For a 63 VA transformer on 230 V, 50 Hz, which may rise to 253 V, this part carries the flux through the coils and most of the way round them, at no more than 1.5 T with an 850-turn primary. It enters a bobbin with a bore of 28.6 x 36 mm, a length of 41.6 mm and end cheeks of 55.4 x 62.8 mm (the shorter side along the 28.6 mm), and a separate straight bar, 84 mm long and 14 mm wide, closes its open end. Two M4 bolts, 70 mm apart and square to the coil's axis, clamp it at the closed end; 2,000 transformers are wound a year.

The flux limit sets the iron. A tongue of 28 x 35 mm, with about 4% lost between sheets, gives 940 mm². At 253 V the flux density is 253 / (4.44 x 50 x 850 x 0.00094) = 1.43 T, just inside the limit.

I use the standard EI-84 outline in 0.5 mm electrical steel, about 67 sheets to the stack. The outer limbs and the back are 14 mm wide, half the tongue, because each carries half the flux. The two windows are 42 x 14 mm, which takes the bobbin with 0.4 mm to spare along its length and 0.3 mm beside the cheeks.

This outline wastes almost nothing: two of these shapes stamped mouth to mouth leave window pieces that are exactly two closing bars. The sheets interlock in the die, so the stack is handled as one piece. The 4.8 mm bolt holes are in the back corners.

The model, in CadQuery:

```python
"""E stack."""

import cadquery as cq

LIMB = 14
STACK = 35
CORE_HOLE = 4.8

CORE_PITCH = (4 * LIMB, 5 * LIMB)
start = -2.5 * LIMB
end = 1.5 * LIMB

windows = (
    cq.Workplane("XY")
    .pushPoints([(0, -1.5 * LIMB), (0, 1.5 * LIMB)])
    .rect(3 * LIMB, LIMB)
    .extrude(STACK / 2, both=True)
)

holes = (
    cq.Workplane("XY")
    .pushPoints([(-CORE_PITCH[0] / 2, j * CORE_PITCH[1] / 2) for j in (-1, 1)])
    .circle(CORE_HOLE / 2)
    .extrude(STACK / 2, both=True)
)

result = (
    cq.Workplane("XY")
    .center((start + end) / 2, 0)
    .box(end - start, 6 * LIMB, STACK)
    .cut(windows)
    .cut(holes)
)
```
